- First gear of a vehicle's transaxle, on the end of the traction motor's shaft.
- It drives a spur gear of module 2 with 52 teeth and a 20 mm wide face, at 70 mm between centres.
- Datum: the shaft's shoulder. The other gear's face runs from 1 to 21 mm from it.
- The shaft is 16 mm thick, with a 5 × 5 × 18 mm key whose top lies 10 mm from the axis. An M6 screw and an 18 mm washer close the end.
- Motor: 13 N m at 2,200 rpm, 38 N m peak, both ways.
- The motor is fitted with the pinion already on it, through a 60 mm hole.
- Runs in gear oil. 100 a year.

Centres of 70 mm at module 2 make 70 teeth in all, so this gear has 18. That is just above the 17 at which a standard tooth begins to be undercut, and no profile shift is needed. The tip circle is 40 mm and passes the 60 mm hole.

The peak torque puts 38 / 0.018 = 2.1 kN on the teeth. Over the 20 mm contact that is 2,111 / (20 × 2 × 0.31) = 170 MPa at the root. The flanks work hardest, as the smaller gear meets its mate most often, so it is hobbed from 16MnCr5 and case-hardened.

The face is 22 mm wide and overlaps the other gear by 1 mm at each end, so a small error in position costs no contact. The keyway's top lies 10.3 mm from the axis and its corners 10.6 mm, which leaves 4.9 mm under the tooth roots. The 16 mm bore is ground after hardening, so that the teeth run true.

The part in CadQuery (millimetres):

```python
"""Motor pinion, about the shaft's axis. The shaft's shoulder is at z = 38, and the shaft's end points to -z."""

import math
import cadquery as cq

MODULE, TEETH, BACKLASH = 2, 18, 0.15
Z0, Z1 = 16, 38
BORE, EDGE = 16, 0.5
KEY_WIDTH = 5
KEY_FLOOR = 5  # from the shaft's axis


def polar(radius, angle):
    return radius * math.cos(math.radians(angle)), radius * math.sin(math.radians(angle))


def half_tooth(r, pressure=20):
    """Half the angle, in degrees, that an involute tooth takes at radius r."""
    pitch_r, angle = MODULE * TEETH / 2, math.radians(pressure)
    roll = math.acos(min(1, pitch_r * math.cos(angle) / r))
    thick = MODULE * math.pi / 2 - BACKLASH
    return math.degrees(thick / (2 * pitch_r) + math.tan(angle) - angle - math.tan(roll) + roll)


def teeth(pressure=20):
    """A spur gear's outline at its lower face, with a tooth on +x."""
    pitch_r, pitch = MODULE * TEETH / 2, 360 / TEETH
    tip, root = pitch_r + MODULE, pitch_r - 1.25 * MODULE
    low = max(pitch_r * math.cos(math.radians(pressure)), root)
    middle = low + 0.4 * (tip - low)
    foot, waist, crest = (half_tooth(r, pressure) for r in (low, middle, tip))
    outline = cq.Workplane("XY", origin=(0, 0, Z0)).moveTo(*polar(root, -foot))
    for k in range(TEETH):
        a = k * pitch
        if k > 0:
            outline = outline.lineTo(*polar(root, a - foot))
        outline = (
            outline.lineTo(*polar(low, a - foot))
            .threePointArc(polar(middle, a - waist), polar(tip, a - crest))
            .lineTo(*polar(tip, a + crest))
            .threePointArc(polar(middle, a + waist), polar(low, a + foot))
            .lineTo(*polar(root, a + foot))
        )
    return outline.close()


key_height = min(KEY_WIDTH, 7)
keyway_top = KEY_FLOOR + key_height + 0.3

bore = (
    cq.Workplane("XZ")
    .polyline([
        (0, Z0),
        (BORE / 2 + EDGE, Z0),
        (BORE / 2, Z0 + EDGE),
        (BORE / 2, Z1 - EDGE),
        (BORE / 2 + EDGE, Z1),
        (0, Z1),
    ])
    .close()
    .revolve(360, (0, 0, 0), (0, 1, 0))
)
keyway = (
    cq.Workplane("XY", origin=(0, 0, Z0))
    .box(keyway_top, KEY_WIDTH + 0.04, Z1 - Z0, centered=(False, True, False))
)

result = teeth().extrude(Z1 - Z0).cut(bore).cut(keyway)
```
